A table top has an oval medallion, 196 mm long and 114 mm wide, in a recess 0.9 mm deep. Its figure is a four-pointed lozenge, built from separate points so that each can catch the light differently. Your piece is the long point.

From the medallion's centre, with x along its length: the piece should reach the oval at x = 98 mm. A reddish square, 38 mm across its points along both axes, sits in the middle with a corner toward you. Shorter points lie on either side and meet yours along the two 45 degree diagonals. They, and the dark ground outside, will be cut to follow your outline.

Glue joints are about 0.1 mm. The surface is scraped and varnished with the top. Two per table make 120 a year.

For contrast with the red centre and the dark ground I choose light maple, laser-cut from 1 mm leaf and scraped to 0.8 mm after gluing.

The piece is a kite. Its inner sides follow the 45 degree diagonals out to a waist 29 mm along and 29 mm to each side. From there straight sides run to the tip. That gives a tip of about 46 degrees, slender to look at but not fragile. The grain runs along the piece, so the tip does not break off and the point shines as one.

A square notch at the inner end takes the corner of the centre piece, with a little room for glue. The kite's outline is drawn in by 0.05 mm all round, so two neighbouring points share a 0.1 mm joint.

The part in CadQuery (millimetres):

```python
"""Top lozenge. One of the lozenge's four points, with its grain along it."""

import cadquery as cq

VENEER = 0.8
GLUE = 0.1
MEDALLION, DIAMOND = (98, 57), (19, 19)  # half length, half width
STAR_WAIST = (29, 29)  # where two points of the lozenge meet


def star(size):
    """Four points on the axes, joined by straight sides."""
    tips = [(size[0], 0), (0, size[1]), (-size[0], 0), (0, -size[1])]
    return cq.Workplane("XY").polyline(tips).close()


def veneer(shape, less, thickness=VENEER):
    """A flat inlay with its middle plane at z = 0."""
    inlay = shape.extrude(thickness / 2, both=True)
    return inlay.cut(less.extrude(thickness, both=True))


length = MEDALLION[0]

point = (
    cq.Workplane("XY")
    .polyline([(0, 0), (STAR_WAIST[0], -STAR_WAIST[1]), (length, 0), STAR_WAIST])
    .close()
    .offset2D(-GLUE / 2)
)

result = veneer(point, star([v + GLUE for v in DIAMOND]))
```
